An encoder at the back of a servo motor needs a watertight cover that also carries its socket. Measure from the joint face, z = 0, with z toward the motor and y up.

The encoder's base is an 84 mm square, corners cut to a 100 mm circle. It has a 73.97 spigot 4 long with a 1.5 mm O-ring at its root, and M3 threads 6.5 deep at radius 44, at 38° and every 90°. The base's own M4 screws sit at radius 45, at 51° and every 90°, with heads 8 across and 5.8 high. They stay in place when the cover comes off.

Inside, a 64 mm board ends at z = −15.6 and its wire loop reaches −28. The socket points up at x = −11, z = −20.5: flange 22.5 square on a 0.8 mm rubber gasket, M2.5 screws on 16.5 reaching 4.3 in, body 13 across and 8.5 deep with its pins.

Keep within 45 mm of the joint. It will be knocked about in parcels. IP67, 20,000 a year.

A thin closed pot with a socket pad on its side suits die casting in A380, which also takes knocks better than a plastic cover. A slide forms the pad. The mouth is bored, the holes are drilled and tapped, and the outside is painted.

The barrel is 79 mm across and the cover 32 long. The inside ends at z = −29.5, which leaves 1.5 mm behind the wire loop, with a 2.5 mm end wall. The 74 mm mouth has a 2.05 mm chamfer that squeezes the O-ring against the spigot's root.

The flange is 7 thick, so an M3 × 14 screw with its washers still gets 5.8 mm of thread. Four notches, 9.4 wide, pass round the base's 8 mm screw heads, so the cover lifts off while the encoder stays bolted.

The pad is about 24 wide, 48.5 above the axis, and blends into the barrel. Its 17 mm hole clears the socket's body and lets the wires through, and its M2.5 threads are 5.2 deep. A small pocket thins the pad's heaviest corner.

The part in build123d (millimetres):

```python
"""Encoder cover."""

from functools import cache
from math import cos, radians, sin, tan
from build123d import *

STOCK = 0.5                     # on the machined faces of the die castings
DRAFT = 1
CORE_DRAFT = 2
LEAD_IN = 0.5
SPIGOT_L, SEAL_CORNER = 4, 2.05    # every sealed spigot, and the legs of the triangular groove at its root
DRILL_POINT = 140
PITCH = {2.5: 0.45, 3: 0.5, 4: 0.7, 5: 0.8}
TAP_DRILL = {2.5: 2.05, 3: 2.5, 4: 3.3, 5: 4.2}
CLEARANCE = {2.5: 2.9, 3: 3.4, 4: 4.5, 5: 5.5}
COVER_L = 32
ENCODER_SQUARE, ENCODER_CORNER_D, COVER_FLANGE_T = 84, 100, 7
BARREL_D, BARREL_EDGE_R, COVER_WALL, COVER_REGISTER = 79, 2, 2.5, 74
PLATE_SCREW_R, PLATE_SCREW_ANGLE, COVER_SCREW_R, COVER_SCREW_ANGLE, COVER_NOTCH_W = 45, 51, 44, 38, 9.4
PAD_SIDE, PAD_W, PAD_TOP, PAD_AT, PAD_BLENDS, PAD_BAND = -11, 23.5, 48.5, -20.5, (10, 3), 0.3
PAD_POCKET_AT, PAD_POCKET_D, PAD_POCKET_L = (-19, 36.5), 4.5, 13
CM_HOLES = 16.5
PAD_HOLE = 17


def polar(r, angle):
    return r * cos(radians(angle)), r * sin(radians(angle))


def square(pitch):
    return [(a * pitch / 2, b * pitch / 2) for a, b in ((1, 1), (-1, 1), (-1, -1), (1, -1))]


def lean(height, angle=CORE_DRAFT):
    return abs(height) * tan(radians(angle))


QUARTERS = (0, 90, 180, 270)
PLATE_SCREWS = [polar(PLATE_SCREW_R, PLATE_SCREW_ANGLE + a) for a in QUARTERS]
COVER_SCREWS = [polar(COVER_SCREW_R, COVER_SCREW_ANGLE + a) for a in QUARTERS]
PAD_THREAD = 5.2
PAD = Plane((PAD_SIDE, PAD_TOP, PAD_AT), x_dir=(0, 0, 1), z_dir=(0, 1, 0))


def outline(points, plane=Plane.XY):
    """A polygon; a third number rounds that corner."""
    with BuildSketch() as sketch:
        Polygon(*[p[:2] for p in points], align=None)
        for p in points:
            if len(p) > 2:
                fillet(sketch.vertices().sort_by_distance(p[:2])[0], p[2])
    return plane * sketch.sketch


def section(points):
    return outline(points, Plane.XZ)


def to_axis(contour):
    """All that lies inside a turned contour."""
    return section([(0, contour[0][1]), *contour, (0, contour[-1][1])])


def sealed_mouth(bore, face, way):
    """Contour of that bore's mouth. The O-ring lies at the spigot's root and passes no edge; the chamfer squeezes it by a fifth as the joint closes."""
    return [(bore / 2 + SEAL_CORNER, face), (bore / 2, face + way * SEAL_CORNER)]


def drill_depth(d, thread):
    return thread + 2 * PITCH[d]


def blind_hole(d, depth):
    """A drilled hole from z = 0 down, with the drill's point."""
    with BuildPart() as hole:
        revolve(section([(0, 0), (d / 2, 0), (d / 2, -depth), (0, -depth - d / 2 / tan(radians(DRILL_POINT / 2)))]), Axis.Z)
    return hole.part


def tapped_hole(d, thread):
    with BuildPart() as hole:
        add(blind_hole(TAP_DRILL[d], drill_depth(d, thread)))
        Cylinder(d / 2, thread, align=HANGING)
    return hole.part


def tapered(d, height, angle=CORE_DRAFT):
    """A boss or core pin of that size at its root, z = 0; a negative height points down."""
    with BuildPart() as pin:
        revolve(to_axis([(d / 2, 0), (d / 2 - lean(height, angle), height)]), Axis.Z)
    return pin.part


def drafted(sketch, height, angle=DRAFT):
    """A flat sketch drawn along z, narrowing as it goes."""
    way = Vector(0, 0, 1 if height > 0 else -1)
    with BuildPart() as prism:
        extrude(sketch, abs(height), dir=way)
        sides = [f for f in prism.faces() if abs(f.normal_at().Z) < 0.5]
        draft(sides, Plane(sketch.faces()[0].center(), z_dir=way), angle)
    return prism.part


def clipped_square(side, corner_d, z):
    with BuildSketch(Plane.XY.offset(z)) as sketch:
        Rectangle(side, side)
        Circle(corner_d / 2, mode=Mode.INTERSECT)
        fillet(sketch.vertices(), 2)
    return sketch.sketch


def notch(centre, width, angle, z):
    """A slot that runs out from a screw's place."""
    with BuildSketch(Plane.XY.offset(z)) as sketch:
        with Locations(Location(centre, angle)):
            SlotCenterPoint((width, 0), (0, 0), width)
    return sketch.sketch


HANGING = (Align.CENTER, Align.CENTER, Align.MAX)
COVER_BORE = [*sealed_mouth(COVER_REGISTER, 0, -1), (COVER_REGISTER / 2, -SPIGOT_L - LEAD_IN), (COVER_REGISTER / 2 - 1, -SPIGOT_L - LEAD_IN)]


def pad_core():
    return PAD * tapered(PAD_HOLE, -21, 1.5)


def cover_shape():
    """The cover's outside: flange, barrel and the pad that blends into it."""
    with BuildSketch(Plane.XY.offset(-COVER_FLANGE_T)) as barrel:
        Circle(BARREL_D / 2)
        with Locations((PAD_SIDE, 0)):
            Rectangle(PAD_W + 1, PAD_TOP + 3, align=(Align.CENTER, Align.MIN))
        for side, radius in zip((-1, 1), PAD_BLENDS):
            fillet(barrel.vertices().sort_by_distance((PAD_SIDE + side * PAD_W / 2, BARREL_D / 2 - 3))[0], radius)
    with BuildPart() as shape:
        add(drafted(barrel.sketch, COVER_FLANGE_T - COVER_L))
        fillet([e for e in shape.edges().group_by(Axis.Z)[0] if e.center().Y < PAD_TOP], BARREL_EDGE_R)
        split(bisect_by=PAD, keep=Keep.BOTTOM)
        wedge = [(ENCODER_SQUARE / 2 - lean(COVER_FLANGE_T, DRAFT), -COVER_FLANGE_T), (PAD_TOP, -COVER_FLANGE_T - 0.3), (PAD_TOP, -COVER_FLANGE_T)]
        extrude(outline(wedge, Plane.YZ), BARREL_D, both=True, mode=Mode.SUBTRACT)
        add(drafted(clipped_square(ENCODER_SQUARE, ENCODER_CORNER_D, 0), -COVER_FLANGE_T))
        # The slide leaves a band across the flange's top
        with BuildSketch() as band:
            with Locations((PAD_SIDE, ENCODER_SQUARE / 2 + PAD_BAND)):
                Rectangle(PAD_W + 1, 2, align=(Align.CENTER, Align.MAX))
        add(drafted(band.sketch, -COVER_FLANGE_T))
        for centre, angle in zip(PLATE_SCREWS, QUARTERS):
            add(drafted(notch(centre, COVER_NOTCH_W, PLATE_SCREW_ANGLE + angle, 0), -COVER_FLANGE_T, -DRAFT), mode=Mode.SUBTRACT)
    return shape.part


def cover_rooms():
    """The inside, and a pocket under the pad's thick corner."""
    r, floor = COVER_REGISTER / 2 - STOCK + 0.2, COVER_WALL - COVER_L
    with BuildPart() as room:
        revolve(to_axis([(r, 0), (r - lean(floor / 2, DRAFT), floor / 2), (r - lean(floor, 1.5), floor, 0.6)]), Axis.Z)
    return [room.part, Pos(*PAD_POCKET_AT) * tapered(PAD_POCKET_D, -PAD_POCKET_L)]


@cache
def cover_casting():
    with BuildPart() as casting:
        add(cover_shape())
        add(cover_rooms(), mode=Mode.SUBTRACT)
        add(pad_core(), mode=Mode.SUBTRACT)
    return casting.part


with BuildPart() as cover:
    add(cover_casting())
    revolve(to_axis(COVER_BORE[:-1]), Axis.Z, mode=Mode.SUBTRACT)
    with Locations(COVER_SCREWS):
        Hole(CLEARANCE[3] / 2)
    with Locations(PAD), Locations(square(CM_HOLES)):
        add(tapped_hole(2.5, PAD_THREAD), mode=Mode.SUBTRACT)

result = cover.part
```
